A gripper on an underwater arm is closed by a rod, which this screw pulls and pushes inside a dry, greased spindle.

Datum: z along the forearm; the motor's face is at z = 82.

- Motor shaft: 6 mm, 14 mm long, with a 2 mm key from z = 87 to 95; 1.5 N m at 120 rpm.
- Two bearings of 8 mm bore fill z = 100 to 114. Thrust comes both ways; a 7 mm lock nut follows them on the screw's own thread.
- The rod's bronze thread begins at z = 122 with the jaw shut and moves 16 mm forward; its bore ends at z = 154 when shut.
- Force at the rod 1,800 N, 2,400 N at peak, at 3 mm/s.
- The jaw must hold its grip without power.
- 40 a year.

3 mm/s at 120 rpm gives a lead of 1.5 mm. A Tr8 × 1.5 thread has that lead and a helix angle under 4°, less than the friction angle of greased steel on bronze, so it holds the grip unpowered. 1,800 N takes about 1.25 N m of the motor's 1.5.

I turn the screw in one piece from 42CrMo4. A 12 mm head slips over the motor's shaft, with a 10 mm deep bore and an open slot for the key. The head's front face bears on the bearings when the jaw closes; the lock nut takes the thrust in opening.

A 6.2 mm relief between bearings and thread lets the nut run up tight. It is the weakest section: 2,400 N over 30 mm² is 80 MPa, or about 100 MPa with the torque. The thread ends at z = 152, just inside the rod's bore, and still engages 14 mm with the jaw fully open.

The part in CadQuery (millimetres):

```python
"""Jaw screw."""

import cadquery as cq

LEAD_D = 8
SPINDLE_Z = (98, 166.5)
JAW_BEARINGS_Z = SPINDLE_Z[0] + 2
THRUST_END = JAW_BEARINGS_Z + 14
WRIST_PLATE_Z = (82, 86)
MOTOR_KEY = (5, 13)
DRIVE_HUB = WRIST_PLATE_Z[1] + 0.5  # where the screw's head begins
JAW_ROD_BACK = THRUST_END + 8
JAW_THREAD = (THRUST_END + 2.5, JAW_ROD_BACK + 30)


def groove(root, outer, z, width):
    """A groove between two diameters, its middle at z."""
    return cq.Workplane("XY", origin=(0, 0, z - width / 2)).circle(outer / 2).circle(root / 2).extrude(width)


def key_slot():
    """Through the wall of a hub on a small motor's shaft, for its key."""
    length = 2 * (WRIST_PLATE_Z[0] + MOTOR_KEY[1] - DRIVE_HUB)
    return cq.Workplane("YZ", origin=(2.7, 0, DRIVE_HUB)).slot2D(length + 2, 2, 90).extrude(4)


def make_jaw_screw():
    """Threaded Tr8 x 1.5; its head takes the motor's keyed shaft. The head bears the thrust in closing, the nut in opening."""
    head = (
        cq.Workplane("XY", origin=(0, 0, DRIVE_HUB))
        .circle(12 / 2)
        .extrude(JAW_BEARINGS_Z - DRIVE_HUB)
        .faces("<Z")
        .edges()
        .chamfer(0.3)
    )
    screw = (
        cq.Workplane("XY", origin=(0, 0, JAW_BEARINGS_Z))
        .circle(LEAD_D / 2)
        .extrude(JAW_THREAD[1] - JAW_BEARINGS_Z)
        .faces(">Z")
        .edges()
        .chamfer(0.9)
    )
    bore = cq.Workplane("XY", origin=(0, 0, DRIVE_HUB)).circle(6.02 / 2).extrude(10)
    return (
        head.union(screw)
        .cut(groove(6.2, 9, (THRUST_END + JAW_THREAD[0]) / 2, JAW_THREAD[0] - THRUST_END))
        .cut(bore)
        .cut(key_slot())
    )


result = make_jaw_screw()
```
